We need the stationary rubbing face for a small spring-applied brake in a servo actuator. The brake body is 56 mm across and held by three M3 screws on a 48 mm circle, which pass on into an aluminium housing. Its lined disc, 41 mm across on a 14 mm hub, presses toward the housing with 1 N·m of holding torque, on a shaft of 8 mm. The housing's seat is flat, but has a 30 mm recess in the middle with a turning lock nut in it, 1 mm below the surface. All this sits in a 62 mm bore, dry and closed. The brake mostly holds a stopped shaft and slips only in an emergency. Production is 200 a year.

Aluminium would score under the linings, so the disc needs steel to rub on. A flat ring of DC01 sheet is enough: cold-rolled stock is already smooth and flat, and the part only has to be laser-cut. Phosphating without oil keeps off rust well enough in this dry, closed bore, and builds up no slippery layer. The order must say "unoiled": phosphated parts usually come oiled, and oil on the linings would cost the brake much of its torque.

The outside matches the brake's 56 mm and leaves 3 mm all round in the bore. Three 3.2 mm holes let the brake's own screws clamp it, so it needs no fastening of its own. At 24 mm radius, 1 N·m puts only 14 N on each screw.

The 16 mm centre hole clears the shaft by 4 mm and the hub by 1 mm, and still leaves the disc a broad ring to rub on. The sheet is 3 mm thick because it has to bridge the 30 mm recess and stay off the lock nut.

CAD program (CadQuery, mm):

```python
"""Brake plate."""

import cadquery as cq

BRAKE_D = 56
BRAKE_PCD = 48
BRAKE_PLATE_T = 3

# the steel face that the brake's disc rubs on
plate = (
    cq.Workplane("XY")
    .circle(BRAKE_D / 2)
    .circle(8)
    .extrude(BRAKE_PLATE_T)
    .faces(">Z")
    .workplane(origin=(0, 0, BRAKE_PLATE_T))
    .polarArray(BRAKE_PCD / 2, 90, 360, 3)
    .hole(3.2)
)

result = plate
```
